Each of the four posts under an overhead gantry is built up from two upright flanges, 200 x 10 mm, whose inner faces stand 340 mm apart. Design the piece that ties the flanges together. It stands on a base plate whose top is 25 mm above the floor and ends under a head plate at 3,110 mm. Cross members 160 mm high and 80 mm wide meet its side on the post's centre line at 400, 1,490, 1,960 and 2,930 mm.

The post carries about 20 kN down and 2.2 kN sideways at the top, in the direction of its depth, reversing at each carriage move. Indoor use; 48 pieces a year.

The neighbours settle the outline, 340 x 3,085 mm, so the thickness is the real choice. Shear is small: 2,200 N / (340 x 6) = 1.1 MPa with 6 mm plate. Buckling is the better test for a wide thin plate. Held along both edges, it buckles at about 4 x 190,000 x (6/340)² = 237 MPa, which is the yield stress of S235. That holds for a perfectly flat plate; a real one, slightly bowed and with weld stresses in it, gives way at about 0.78 x 235 = 183 MPa. So at 6 mm the plate can buckle before it yields, but only far above its load: the 20 kN, shared with the flanges, gives only about 3 MPa, and the sideways force, 2,200 N x 3,085 mm on the whole post's 142 million mm⁴, adds about 8 MPa at the plate's long edges.

The plate stays plain, with no holes or notches; the cross members are welded to its inner face. It is laser-cut, which gives straight long edges for the fillet welds to the flanges and square ends for the base and head plates. It is painted with the welded post.

The part in CadQuery (millimetres):

```python
"""Post web, lying flat: x along the post's depth, y up the post from the base plate's top, 25 above the floor."""

import cadquery as cq

BEAM_H = 400
BEAM_TOP = 3550
BEAM_LOW = BEAM_TOP - BEAM_H
TRACK_T = 20
TRACK_LOW = BEAM_LOW - TRACK_T
POST_D = 360
FLANGE_T = 10
WEB_T = 6
BASE_T = 25
HEAD_T = 20
HEAD_LOW = TRACK_LOW - HEAD_T
POST_L = HEAD_LOW - BASE_T

web = cq.Workplane("XY").box(POST_D - 2 * FLANGE_T, POST_L, WEB_T, centered=(True, False, False))

result = web
```
